An arm joins each drive wheel of a carrier to the caster ahead of it, and rocks by 2 degrees either way on the frame. Datum is the wheel's axle.

- Gearbox: pilot 90 on the axle, four M8 on a circle of 112. Its motor points forward, tilted up by 15 degrees, with the screws at 45 degrees to it.
- Pivot: a turned boss with a 36 mm neck, 200 ahead at axle height, welded in.
- Caster: a flat plate, its top 10 above the axle line, centred 396 ahead; the wheel touches the floor 366 ahead.
- Stops: rubber pads 30 long, centred 104 behind, one on a face 2 above the axle line and one under a face 23 below it.
- Frame: a fixed channel from 100 to 250 ahead, its top 40 below the axle. The floor, 70 below, is open within 90 of the axle.

The pivot presses down with up to 5 kN, while the wheel brakes with 64 Nm. Left and right should share one part; 400 a year.

All the interfaces lie along one upright plane, so the arm can be a single plate. I use 15 mm S355, laser-cut, then mill the gearbox pilot, its screw holes and the boss's seat in one set-up, because these set the wheel square to the pivot.

Of the 5 kN, the caster carries 200/366, or 2.7 kN, and braking adds 64/0.366 = 175 N: 2.9 kN in all. At the pivot that bends the arm with 2,900 x 166 = 480 Nm. The plate is 71 deep there, and with the 36 mm hole taken out it sees about 48 MPa. The thickness is also there for twist, as wheel and caster stand to either side of the plate.

The lower edge runs 33 below the axle line, 7 above the fixed channel; rocking takes up to 3.5 of that. Round the gearbox the plate swells to 62 above and below, where the floor is open. The tail narrows to the 25 between the pads. The plate has no handed feature, so it fits both sides.

The model, in FreeCAD:

```python
"""Rocker."""

from math import cos, radians, sin, tan

import FreeCAD as App
import Part
from FreeCAD import Vector

SKIRT_GAP = 200
CUP_TOP = 100
LID_T = 10
FRONT_CASTER_X = -396
STOP_RIB_T = 8
WHEEL_D = 200
AXLE_Z = WHEEL_D / 2
ROCKER_T = 15
PIVOT_X = -200
ROCKER_UNDER = -33
MOTOR_TILT, DRIVE_PILOT, DRIVE_PCD = 15, 90, 112
PIVOT_SPIGOT = 36
PAD_L = 30
PAD_X = (SKIRT_GAP + STOP_RIB_T) / 2
ROCKER_TAIL = (-23, 2)
CLEAR = {3: 3.4, 4: 4.5, 5: 5.5, 6: 6.6, 8: 9, 10: 11}
ORIGIN = [(0, 0)]


def polar(radius, angle):
    return radius * cos(radians(angle)), radius * sin(radians(angle))


def circle_of(diameter, count, first=0, centre=(0, 0)):
    return [(centre[0] + x, centre[1] + y) for x, y in (polar(diameter / 2, first + 360 * k / count) for k in range(count))]


def outline(points):
    """Lines through (x, y) or (x, y, corner radius)."""
    spots, steps = [Vector(p[0], p[1], 0) for p in points], []
    for k, (point, here) in enumerate(zip(points, spots)):
        if len(point) < 3:
            steps.append((here,))
            continue
        back, on = (spots[k - 1] - here).normalize(), (spots[(k + 1) % len(spots)] - here).normalize()
        half = back.getAngle(on) / 2
        middle = (back + on).normalize()
        steps.append((here + back * (point[2] / tan(half)), here + middle * (point[2] / sin(half) - point[2]), here + on * (point[2] / tan(half))))
    edges = []
    for step, following in zip(steps, steps[1:] + steps[:1]):
        if len(step) == 3:
            edges.append(Part.Arc(*step).toShape())
        edges.append(Part.LineSegment(step[-1], following[0]).toShape())
    return Part.Face(Part.Wire(edges))


def holes(points, diameter, top, depth):
    return [Part.makeCylinder(diameter / 2, depth, Vector(x, y, top - depth)) for x, y in points]


ROCKER_HOLES = circle_of(DRIVE_PCD, 4, 45 - MOTOR_TILT)
ARM_UNDER, ARM_END, TAIL_END = CUP_TOP + LID_T - AXLE_Z, FRONT_CASTER_X - 30, PAD_X + PAD_L / 2 + 2
ROCKER_PROFILE = [(ARM_END, ARM_UNDER), (FRONT_CASTER_X + 60, ARM_UNDER, 30), (-255, ROCKER_UNDER, 30), (-75, ROCKER_UNDER, 30), (-36, -62, 30), (42, -62, 30),
                  (76, ROCKER_TAIL[0], 20), (TAIL_END, ROCKER_TAIL[0], 2), (TAIL_END, ROCKER_TAIL[1], 2), (76, ROCKER_TAIL[1], 20),
                  (42, 62, 30), (-42, 62, 30), (-85, 32, 40), (-335, 46, 80), (ARM_END, ARM_UNDER + 14, 6)]

rocker = outline(ROCKER_PROFILE).extrude(Vector(0, 0, ROCKER_T))
rocker = rocker.cut(holes(ORIGIN, DRIVE_PILOT, ROCKER_T, ROCKER_T)
                    + holes(ROCKER_HOLES, CLEAR[8], ROCKER_T, ROCKER_T)
                    + holes([(PIVOT_X, 0)], PIVOT_SPIGOT, ROCKER_T, ROCKER_T))

result = rocker
Part.show(result)
```
